- This plate closes the rear of a welded control box and carries a counterweight behind it.
- Datum: top of the box's floor, on the centre line. The side walls stand 84 mm apart inside and are 62 mm high at the rear. A sloping lid passes just above; its gasket seals on a 12 × 6 mm cross bar, which is welded between the side walls and along the plate's top inner edge.
- A round boss, Ø40 with a Ø26 spigot 5 mm long, is welded to the outer face, 32 mm above the floor.
- Load: 7.5 kg centred 203 mm behind the plate; with rod and boss, about 16 N·m of steady bending. The arm is also bumped in handling.
- The box holds mains wiring and must stay closed to grit.
- Five are needed a year.

Sixteen newton-metres on a Ø40 boss is a push and pull of about 16/0.04 = 400 N at its lower and upper edges. The plate has to pass that to the floor and side walls.

The distances are short: 12 mm of plate from the boss down to the floor and 22 mm to each side. A flat plate is therefore enough, without ribs. I use 6 mm S235; at 3 mm the same bending would give four times the stress.

It is laser cut, 84 mm wide to fill the gap between the walls and 61 mm high to stay below the lid. The cross bar, welded along its top inner edge, closes the slot that this leaves. The 26.4 mm hole centres the boss by its spigot for welding. S235 welds readily to the rest of the box.

CAD program (OpenSCAD, mm):

```openscad
// Tail end.

$fn = 96;

WELD_GAP = 0.4;             // a cut hole round a welded spigot
LINK_Z = 365;
FLANGE_T = 6;
WEB_H = 116;
WEB_Z = LINK_Z + FLANGE_T;
TOP_FLANGE_Z = WEB_Z + WEB_H;
LINK_TOP = TOP_FLANGE_Z + FLANGE_T;
HUB_D = 84;
RIDGE_X = -80;
TAIL_X = -184;
TAIL_SLOPE = 30;
TAIL_END_T = 6;
TAIL_INSIDE = HUB_D / 2;    // the sides run onto the hub, which is the box's front wall
TAIL_END_TOP = LINK_TOP - (RIDGE_X - TAIL_X) * tan(TAIL_SLOPE);
WEIGHT_Z = 403;
BOSS_PILOT_D = 26;

linear_extrude(TAIL_END_T)
    difference() {
        translate([-TAIL_INSIDE, 0])
            square([2 * TAIL_INSIDE, floor(TAIL_END_TOP) - WEB_Z]);
        translate([0, WEIGHT_Z - WEB_Z])
            circle(d = BOSS_PILOT_D + WELD_GAP);
    }
```
